- A spring for the end stop of a robot's forearm roll. One sits on each side of a steel striker that slides on a hardened Ø6 rod.
- Between the striker's face and the fixed lug there are 13 mm along the rod, to be filled without play.
- Walls lie 6.5 mm from the rod's axis on two opposite sides; the part must not jam against them when squeezed.
- Worst blow: 1.2 J, after a control failure. The force on the lug should stay near 1 kN.
- 1,000 a year, replaceable, indoors.

The rod already guides it, so a plain piece of polyurethane tube is enough. I saw it from 95 Shore A stock, 11 mm outside and 6 mm inside, to 13 mm length, and no mould is needed.

The volume is 0.87 cm³, so 1.2 J means 1.4 J/cm³. With an assumed modulus of 60 MPa that is a squeeze of √(2 x 1.4 / 60) = 21 %, and a force of 60 x 0.21 x 67 mm² = 0.85 kN. It will be somewhat more as the material stiffens, and has to be tested.

The walls limit the outside diameter. Squeezed by 21 %, the tube swells to about 11 / √0.79 = 12.4 mm, and 13 mm are free.

The part in build123d (millimetres):

```python
"""J4 buffer."""

from typing import NamedTuple
from build123d import *

class Stop(NamedTuple):
    """An end stop at radius r about its axis, which begins to bear lead degrees past a limit. buffer: width (or outside), height (or bore)
    and the length that is squeezed; pin and length: the hardened pin that strikes it; lane: the width of the groove that this runs in."""
    r: float
    lead: float
    buffer: tuple
    pin: float = 0
    length: float = 0
    lane: float = 0


J4_STOP = Stop(36.5, 1.2, (11, 6, 13), 6, 20)
PLAN = Plane.XY


def turned(profile, plane=PLAN, about=(0, 0)):
    """A profile of (radius, height) revolved about the normal of a plane."""
    with BuildPart() as body:
        with BuildSketch(Plane.XZ):
            Polygon(*profile, align=None)
        revolve(axis=Axis.Z)
    return plane * Pos(*about) * body.part


def rod(d, start, end, plane=PLAN, about=(0, 0), bore=0):
    return turned([(bore / 2, start), (d / 2, start), (d / 2, end), (bore / 2, end)], plane, about)


outside, bore, length = J4_STOP.buffer
with BuildPart() as buffer:
    add(rod(outside, 0, length, bore=bore))

result = buffer.part
```
